Central floor pusher of an adjustable tray-forming mandrel. Datum: ram axis, x across, y along.

- Its underside pushes the tray's floor and must not score it.
- Ram end, 50 x 20 mm, stands on top at the centre.
- Ram block covers x ±43.5, y -10 to 42. It has M8 threads at x ±36, y 3 and 33, and 5 mm dowels at x ±36, y 18.
- Side feet slide along x on 11.95 mm tongues, 2 high, on y = 0; toes come in to x = ±50.5. M8 clamps at (±100, ±21), spares at (±82, ±21).
- End feet slide along y on 13.9 mm tongues, 2 high, reaching in to y = ±73. M8 clamps at (0, ±121).
- Posts come in to x = ±120.5.
- Jaw lips, 4 mm thick at floor level, come in to y = ±136; the jaws' upright plates to ±161.
- Load: 1 kN upwards, up to 71.5 mm off axis.
- Clamps are undone weekly; wet wiping.
- 100 a year.

The plate must join the ram block to the sliding feet and stay flat under an off-centre jam. I mill it from 12 mm 6061-T6 and anodise it.

A cross, 240 x 292 mm, puts metal only under the feet and the ram block, with R50 waists between its arms. A 4 mm pocket saves about 40 g. Counting just a strip 62 mm wide and 8 mm thick, the jam gives 1,000 × 61.5/661 = 93 MPa, against about 240 MPa yield.

The guide grooves are 12 and 14 mm wide. At 2.5 mm deep they clear the 2 mm tongues, so the feet rest on the plate's face. They run out at the tips for the cutter and the feet. Under each end tip a rebate 11 x 5 mm lets the jaw lip in.

Clamp holes are threaded 9.6 mm for wire inserts, as bare aluminium threads would wear. The block's screws are countersunk from below, under the floor face.

The model, in FreeCAD:

```python
"""Base plate."""

import math
import FreeCAD as App
import Part
from FreeCAD import Vector

INSERT_D = 9.6
CLEAR = {4: 4.5, 5: 5.5, 6: 6.6, 8: 9}  # ISO 273, medium
DRILL_ANGLE = 140
SUNK_HEAD = {5: 10, 6: 13.44, 8: 17.92}  # the cone at the head's top: M5 to DIN 965, M6 and M8 to ISO 10642
HEAD_SET = 0.2  # countersunk heads lie below the face, so that none scores the board
SINK = {d: head + 2 * HEAD_SET for d, head in SUNK_HEAD.items()}
LEAD_IN = 0.5
BASE_T, BASE_EDGE = 12, 1
SIDE_REACH, SIDE_HALF, SIDE_TAPER = 120, 47, (16, 6)
END_REACH, END_HALF, END_TAPER = 146, 31, (18, 11)
WAIST_R, TAPER_R = 50, 20
POCKET_W, POCKET_FRONT, POCKET_R = 60, -62, 10
POCKET_BACK, POCKET_DEPTH = 0, 4
SIDE_CLAMP_X, CLAMP_PITCH = 100, 18
END_CLAMP_Y = 121
GROOVE_DEPTH = 2.5
GROOVE_R = 4.5
SIDE_GROOVE_W, SIDE_GROOVE_X = 12, 46
END_GROOVE_W = 14
END_GROOVE_Y = 71.5
REBATE_L, REBATE_DEPTH = 11, 5  # under each end's tip: the jaw's lip slides in here for short trays
BLOCK_SCREW_X = 36
BLOCK_SCREW_Y = (3, 33)
BLOCK_DOWEL_Y = 18
DOWEL_D = 5
DOWEL_DEPTH = 6.3
DOWEL_DRILL, DOWEL_RUN = 4.8, 1
POST_W = 26
POST_GAP = 16
POST_Y = POST_GAP / 2
CLAMP_Y = POST_Y + POST_W / 2
SIGNS = (1, -1)
BLOCK_SCREWS = [(s * BLOCK_SCREW_X, y) for s in SIGNS for y in BLOCK_SCREW_Y]
BLOCK_DOWELS = [(s * BLOCK_SCREW_X, BLOCK_DOWEL_Y) for s in SIGNS]
SIDE_INSERTS = [(s * (SIDE_CLAMP_X - k * CLAMP_PITCH), t * CLAMP_Y) for k in (0, 1) for s in SIGNS for t in SIGNS]
END_INSERTS = [(0, s * END_CLAMP_Y) for s in SIGNS]


def base_corners():
    """The cross, anticlockwise: x, y and the radius of each corner."""
    quarter = [(SIDE_REACH, SIDE_HALF - SIDE_TAPER[1], 0), (SIDE_REACH - SIDE_TAPER[0], SIDE_HALF, TAPER_R), (END_HALF, SIDE_HALF, WAIST_R),
               (END_HALF, END_REACH - END_TAPER[0], 0), (END_HALF - END_TAPER[1], END_REACH, 0)]
    half = quarter + [(-x, y, r) for x, y, r in reversed(quarter)]
    return half + [(-x, -y, r) for x, y, r in half]


def rounded_box(length, width, height, radius, corner):
    """A box with its upright edges rounded."""
    box = Part.makeBox(length, width, height, corner)
    return box.makeFillet(radius, [e for e in box.Edges if e.BoundBox.ZLength > height / 2])


def both_ends(shape):
    """The shape and its copy half a turn about the Z axis."""
    return [shape, shape.rotated(Vector(0, 0, 0), Vector(0, 0, 1), 180)]


def blind_hole(d, depth, core=None, extra=0.0, mouth=0.0):
    """What a blind hole takes away below z = 0: thread or reamed seat, the drill's run beyond it, and its point."""
    core = core or d
    point = core / 2 / math.tan(math.radians(DRILL_ANGLE / 2))
    steps = [(d / 2 + mouth, 0), (d / 2, -mouth)] if mouth else [(d / 2, 0)]
    steps += [(d / 2, -depth), (core / 2, -depth), (core / 2, -depth - extra), (0, -depth - extra - point), (0, 0)]
    section = Part.makePolygon([Vector(x, 0, z) for x, z in steps + steps[:1]])
    return Part.Face(section).revolve(Vector(0, 0, 0), Vector(0, 0, 1), 360)


def dowel_hole(d):
    return blind_hole(d, DOWEL_DEPTH, DOWEL_DRILL, DOWEL_RUN, LEAD_IN)


seat = dowel_hole(DOWEL_D)

corners = base_corners()
outline = Part.makePolygon([Vector(x, y, 0) for x, y, r in corners + corners[:1]])
base = Part.Face(outline).extrude(Vector(0, 0, BASE_T))
for radius in (TAPER_R, WAIST_R):
    middles = [Vector(x, y, BASE_T / 2) for x, y, r in corners if r == radius]
    base = base.makeFillet(radius, [e for e in base.Edges if any(e.CenterOfMass.distanceToPoint(m) < 0.01 for m in middles)])
base = base.makeChamfer(BASE_EDGE, [e for e in base.Edges if e.CenterOfMass.z > BASE_T - 0.01])

# room for the jaws' lips
rebate = Part.makeBox(2 * END_HALF, REBATE_L, REBATE_DEPTH, Vector(-END_HALF, END_REACH - REBATE_L, 0))
base = base.cut(both_ends(rebate))

# lightening pocket; it ends under the centre block
pocket = rounded_box(POCKET_W, POCKET_BACK - POCKET_FRONT, POCKET_DEPTH, POCKET_R,
                     Vector(-POCKET_W / 2, POCKET_FRONT, BASE_T - POCKET_DEPTH))
base = base.cut(pocket)

# guide grooves, open at the tips
side_groove = rounded_box(SIDE_REACH, SIDE_GROOVE_W, GROOVE_DEPTH, GROOVE_R,
                          Vector(SIDE_GROOVE_X, -SIDE_GROOVE_W / 2, BASE_T - GROOVE_DEPTH))
end_groove = rounded_box(END_GROOVE_W, END_REACH, GROOVE_DEPTH, GROOVE_R,
                         Vector(-END_GROOVE_W / 2, END_GROOVE_Y, BASE_T - GROOVE_DEPTH))
base = base.cut(both_ends(side_groove) + both_ends(end_groove))

holes = [Part.makeCylinder(INSERT_D / 2, BASE_T, Vector(x, y, 0)) for x, y in SIDE_INSERTS + END_INSERTS]
holes += [seat.translated(Vector(x, y, BASE_T)) for x, y in BLOCK_DOWELS]
holes += [Part.makeCylinder(CLEAR[8] / 2, BASE_T, Vector(x, y, 0)) for x, y in BLOCK_SCREWS]
base = base.cut(holes)

# 90 degree countersinks, from below
sink_depth = (SINK[8] - CLEAR[8]) / 2
base = base.cut([Part.makeCone(SINK[8] / 2, CLEAR[8] / 2, sink_depth, Vector(x, y, 0)) for x, y in BLOCK_SCREWS])

result = base.removeSplitter()
Part.show(result)
```
